You have the last intermediate gear of a micro servo, the most heavily loaded of those on the fixed pin. It turns at about 380 rpm, greased. At stall it passes on 56 mN m, and users will stall it.

It runs on a fixed 1 mm steel pin. Heights are from the top of the gear below it on that pin.
- Driven by a PBT-GF30 pinion on an axis 6 mm away: module 0.25, 12 teeth, 22.5 degrees, shift +0.65, tip 3.74 mm, from -0.2 to 2.1. Reduction 2.92.
- Drives a PBT-GF30 gear on the same axis: module 0.3, 29 teeth, tip 9.42 mm, from 2.15 to 6.05. Reduction 2.9.
- The cover's thrust face is at 6.25. Above 2.75 the cover leaves only 4.2 mm diameter round the pin; below that, 10 mm.

We make 40,000 a year.

The reductions fix the teeth: 35 on the wheel, 10 on the pinion. Both are moulded in one piece, so no joint has to carry the torque.

The pinion decides the material. Its tooth force is 56 mN m / 1.54 mm = 36 N; over a 3.9 mm mesh, module 0.3 and a form factor near 0.4, the root sees about 77 MPa. Glass-filled nylon bears that, and it runs against PBT on both sides, so like never rubs on like.

The wheel is 1.85 mm wide and stays 0.25 mm below the gear that it passes under. The pinion takes the remaining 4.25 mm and overlaps its partner at both ends.

A positive profile shift and fully rounded roots thicken the pinion's teeth, and 0.7 mm of rim remains round the 1.05 mm bore. Three pits under the wheel sink the gate marks.

The model, in CadQuery:

```python
"""Third gear. z = 0 is its underside, 0.05 mm above the top of the gear below it on the pin.

THIRD_LEVELS gives its underside, the top of its wheel and the top of its pinion from the servo's underside, which lies 18.55 mm below the top of that gear.
"""

from math import acos, cos, degrees, pi, radians, sin, tan
import cadquery as cq

STAGES = [(0.2, 9, 47, 0.5, 2.34, 9.66), (0.25, 11, 37, 0.6, 3.48, 9.62), (0.25, 12, 35, 0.65, 3.74, 9.36), (0.3, 10, 29, 0.6, 3.87, 9.42)]
CENTRES = [5.6, 6, 6, 6]
PRESSURE_ANGLE, BACKLASH, TIP_CLEARANCE = 22.5, 0.12, 0.06  # backlash in modules
PIN_D = 1
BORE_PLAY = 0.05
THIRD_LEVELS = (18.6, 20.45, 24.7)
GATE_PITS, GATE_PIT_R, GATE_PIT_D, GATE_PIT_DEPTH = 3, 2.7, 1.4, 0.35  # they sink the gate marks under each gear


def polar(radius, angle):
    return radius * cos(radians(angle)), radius * sin(radians(angle))


def involute(angle):
    return tan(angle) - angle


def gear_outline(module, teeth, shift, tip, root, first_tooth):
    """Involute teeth with fully rounded roots, between two radii; the middle of the first one lies at the angle first_tooth."""
    alpha = radians(PRESSURE_ANGLE)
    base = module * teeth / 2 * cos(alpha)

    def lean(radius):
        return acos(min(base / radius, 1))

    def half_tooth(radius):
        return (pi / 2 + 2 * shift * tan(alpha) - BACKLASH / 2) / teeth + involute(alpha) - involute(lean(radius))

    def root_under(radius):
        """The bottom of the arc that touches both flanks of a gap at this radius."""
        gap = pi / teeth - half_tooth(radius)
        return radius * (cos(lean(radius)) - sin(gap)) / cos(lean(radius) + gap)

    def on_flank(radius, way, tooth):
        return polar(radius, first_tooth + tooth * 360 / teeth + way * degrees(half_tooth(radius)))

    foot = min((root + k * (tip - root) / 500 for k in range(500)), key=lambda radius: abs(root_under(radius) - root))
    start = base if foot < base - 0.01 else max(foot, base)
    foot = foot if foot < base - 0.01 else start
    middle = start + 0.45 * (tip - start)

    outline = cq.Workplane("XY").moveTo(*on_flank(foot, -1, 0))
    for k in range(teeth):
        if foot < start:
            outline = outline.lineTo(*on_flank(start, -1, k))
        outline = (
            outline.threePointArc(on_flank(middle, -1, k), on_flank(tip, -1, k))
            .lineTo(*on_flank(tip, 1, k))
            .threePointArc(on_flank(middle, 1, k), on_flank(start, 1, k))
        )
        if foot < start:
            outline = outline.lineTo(*on_flank(foot, 1, k))
        outline = outline.threePointArc(polar(root, first_tooth + (k + 0.5) * 360 / teeth), on_flank(foot, -1, k + 1))
    return outline.close()


def pinion_outline(stage, toward):
    """A stage's pinion, with a tooth pointing at its wheel."""
    module, teeth, _, shift, tip_d, wheel_d = STAGES[stage]
    return gear_outline(module, teeth, shift, tip_d / 2, CENTRES[stage] - wheel_d / 2 - TIP_CLEARANCE, toward)


def wheel_outline(stage, toward):
    """A stage's wheel, with a gap facing its pinion. Its profile shift fills the centre distance."""
    module, pinion_teeth, teeth, pinion_shift, pinion_d, tip_d = STAGES[stage]
    alpha, half_sum = radians(PRESSURE_ANGLE), (pinion_teeth + teeth) / 2
    working = acos(module * half_sum * cos(alpha) / CENTRES[stage])
    shift = half_sum * (involute(working) - involute(alpha)) / tan(alpha) - pinion_shift
    return gear_outline(module, teeth, shift, tip_d / 2, CENTRES[stage] - pinion_d / 2 - TIP_CLEARANCE, toward + 180 / teeth)


def gate_pits():
    pit = cq.Solid.makeCone(GATE_PIT_D / 2, (GATE_PIT_D - GATE_PIT_DEPTH) / 2, GATE_PIT_DEPTH)
    return cq.Workplane("XY").polarArray(GATE_PIT_R, 0, 360, GATE_PITS).eachpoint(lambda loc: pit.moved(loc))


levels = THIRD_LEVELS
wheel = wheel_outline(2, 0)
pinion = pinion_outline(3, 0)
shaft_d = PIN_D

under, wheel_top, pinion_top = levels
result = (
    wheel.extrude(wheel_top - under)
    .union(pinion.extrude(pinion_top - under))
    .cut(gate_pits())
    .faces(">Z")
    .workplane(origin=(0, 0, 0))
    .hole(shaft_d + BORE_PLAY)
)
```
